The owner of a pool robot sets its steering forks by hand, and this part turns with a fork and holds the chosen angle. Heights count from the roof that the fork's stem passes through: the stem is 10 mm across with a flat 4 mm from its axis, has a shoulder at 6.2 mm and takes a retaining ring at 11.1 mm. A boss on the roof round the stem, 16 mm across, ends at 6 mm, and a collar of the fork lies under the roof with a gap of 0.05 mm next to the stem. The hole through roof and boss is 10.2 to 10.4 mm wide, so the fork can tip a little. V-notches lie in the roof 26 mm from the axis, every 3°, 0.7 mm deep with flanks 30° from vertical, and two posts, 9 mm high and 9.5 to 12.5 mm from the axis, end the travel with their faces about 3.9 mm from the part's centre line. A 20 N knock on the wheel, 7.5 mm off the axis, must not shift it, and there should be no backlash; 200,000 a year, under water.

The knock asks for 20 x 7.5 = 150 N·mm, or 0.15 N·m. One acetal moulding can be hub, spring and tooth together, because acetal bends repeatedly without setting much.

- **Hub:** 16 mm across and 4.8 mm high, between shoulder and ring. Its bore is 0.08 mm tight on the stem and has a flat, so no play is left there.
- **Nose:** 7.6 mm wide and stiff, reaching out 12.5 mm to meet the posts.
- **Arm:** 7 x 1.6 mm, free for 12.7 mm between nose and tooth, so about 9.4 N/mm.
- **Tooth:** moulded 0.95 mm lower than its notch. Its push first tips the fork, until the hub meets the boss on the far side and the collar meets the roof on the near one: by (0.2 + 0.05) / (8 + 5.2) = 0.019, which lifts the tooth by 0.019 x (26 + 8) - 0.2 = 0.45 mm. A tooth only 0.5 mm lower would keep 0.05 mm of bend, press with 0.5 N and hold 0.02 N·m before friction, far less than the knock. At 0.95 mm the arm stays bent by 0.5 mm and presses the tooth in with 4.7 N, and the steep flanks turn that into 4.7 x 1.73 x 26 = 0.21 N·m before friction. Acetal relaxes while it stays bent, so how much of this thin margin lasts is to be tested.
- **Tooth's place:** moulded 25.2 mm from the axis, 0.8 mm nearer than the middle of the notches' 26 mm. The tip hangs 11.85 mm below the arm's mid-plane, so it swings out as the arm bends. As it drops in, the arm slopes by about 0.12 at the tooth, which swings the tip out by 0.12 x 11.85 = 1.4 mm. Moulded at 26 mm, its outer end would then stand at 27.2 + 1.4 = 28.6 mm, catch on the roof behind the notch's end at 28.3 mm, and leave about 0.5° of backlash to each side. Now it stands at 26.4 + 1.4 = 27.8 mm and drops in. Once seated it is still swung out by about 0.8 mm, and so presses at 26 mm.

Lifting the tooth clear takes 1.2 mm of bend in all, about 1.8% strain at the arm's root. The corner under the root is stretched by this, and stays stretched between settings. Acetal would crack in time at a sharp corner there, so it has a radius of 0.5 mm. A two-plate mould is enough, with its parting stepped up under the arm.

CAD program (build123d, mm):

```python
"""Selector. Pressed on the fork's stem; its springy arm presses a tooth into a notch of the roof. Here z counts from the pool's floor, and the roof is at z = 55 (TOWER_TOP)."""

import math
from build123d import *

THICK = 3  # the roof's thickness
FLANGE_Z = 52
TOWER_TOP = FLANGE_Z + THICK
TOWER_BOSS = 61
STEM_D = 10
STEM_FLAT = 4
SELECTOR_D = 16
SELECTOR_TOP = 66
SELECTOR_ARM, ARM_W, ARM_T, PEG_W, TOOTH_DEEP, TOOTH_TIP = 26, 7, 1.6, 2.6, 0.7, 0.2
ARM_PRESET = 0.95  # the tooth is moulded so much lower than its notch: the fork tips and takes up 0.45, and the rest bends the arm
TOOTH_IN = 0.8  # the tooth is moulded so much nearer the axis than its notch, because the bent arm swings its tip out
ROOT_R = 0.5  # rounds the corner under the arm's root, which is stretched
NOSE_R = 12.5
NOSE_W = 7.6


def tan(degrees):
    return math.tan(math.radians(degrees))


def pin(d, z0, z1, draft=1):
    """A drafted round boss or core pin: d across at z0, narrowing toward z1."""
    plane = Plane((0, 0, z0), x_dir=(1, 0, 0), z_dir=(0, 0, z1 - z0))
    high = abs(z1 - z0)
    return Solid.make_cone(d / 2, d / 2 - high * tan(draft), high, plane) if draft else Solid.make_cylinder(d / 2, high, plane)


def block(w, l, z0, z1, draft=1, r=0):
    """A drafted block, rib or pocket: w by l at z0 with corners of radius r, narrowing toward z1."""
    high = abs(z1 - z0)
    if draft < 0:
        more = high * tan(-draft)
        return block(w + 2 * more, l + 2 * more, z1, z0, -draft, r and r + more)
    with BuildPart() as part:
        with BuildSketch():
            RectangleRounded(w, l, r) if r else Rectangle(w, l)
        extrude(amount=high, taper=draft)
    return Pos(0, 0, z0) * Rot(0 if z1 > z0 else 180, 0, 0) * part.part.solid()


def turned(*points):
    """A body of revolution about z from its half section (r, z); a third number rounds that corner."""
    with BuildPart() as part:
        with BuildSketch(Plane.XZ) as section:
            with BuildLine():
                Polyline(*[p[:2] for p in points], close=True)
            make_face()
            for p in points:
                if len(p) > 2:
                    fillet(section.vertices().sort_by_distance((p[0], p[1], 0))[0], p[2])
        revolve(axis=Axis.Z)
    return part.part.solid()


def prism(points, plane, start, end):
    """A polygon on a plane, extruded from start to end along the plane's normal."""
    return Solid.extrude(plane.offset(start) * Face(Wire.make_polygon(points)), plane.z_dir * (end - start))


def tooth(high):
    """The selector's tooth, or a notch for it, up to that height over its tip."""
    tip, half = TOWER_TOP - TOOTH_DEEP, TOOTH_TIP / 2
    return [(-half, tip), (half, tip), (half + high * tan(30), tip + high), (-half - high * tan(30), tip + high)]


def selector_bore():
    """A bore with a flat and a lead-in; it is 0.08 tight on the stem, so that the fork has no backlash."""
    r, low = STEM_D / 2 - 0.04, TOWER_BOSS + 0.2
    return turned((0, low - 0.1), (r + 0.4, low - 0.1), (r, low + 0.4), (r, SELECTOR_TOP + 1), (0, SELECTOR_TOP + 1)) - Pos(0, STEM_FLAT + 1.96) * block(12, 4, TOWER_BOSS - 1, 80, 0)


with BuildPart() as selector:
    add(pin(SELECTOR_D, TOWER_BOSS + 0.2, SELECTOR_TOP, 1))
    nose = prism([(-6, TOWER_BOSS), (0.1 - NOSE_R, TOWER_BOSS), (-NOSE_R, SELECTOR_TOP), (-6, SELECTOR_TOP)], Plane.YZ, -NOSE_W, NOSE_W)
    add(nose & block(NOSE_W, 3 * NOSE_R, TOWER_BOSS + 0.2, SELECTOR_TOP))
    add(Pos(0, -SELECTOR_ARM / 2 - 4.2) * block(ARM_W, SELECTOR_ARM - 3.6, SELECTOR_TOP - ARM_T, SELECTOR_TOP, 1, 1.5))
    fillet(selector.edges().sort_by_distance((0, -NOSE_R, SELECTOR_TOP - ARM_T))[0], ROOT_R)
    with BuildPart(mode=Mode.PRIVATE) as peg:
        add(Pos(0, TOOTH_IN - SELECTOR_ARM) * block(PEG_W + 0.4, PEG_W + 0.3, SELECTOR_TOP - 1, TOWER_TOP - 1 - ARM_PRESET))
        add(Pos(0, 0, -ARM_PRESET) * prism(tooth(12), Plane.XZ, SELECTOR_ARM - 3, SELECTOR_ARM + 3), mode=Mode.INTERSECT)
    add(peg.part)
    add(selector_bore(), mode=Mode.SUBTRACT)

result = selector.part
```
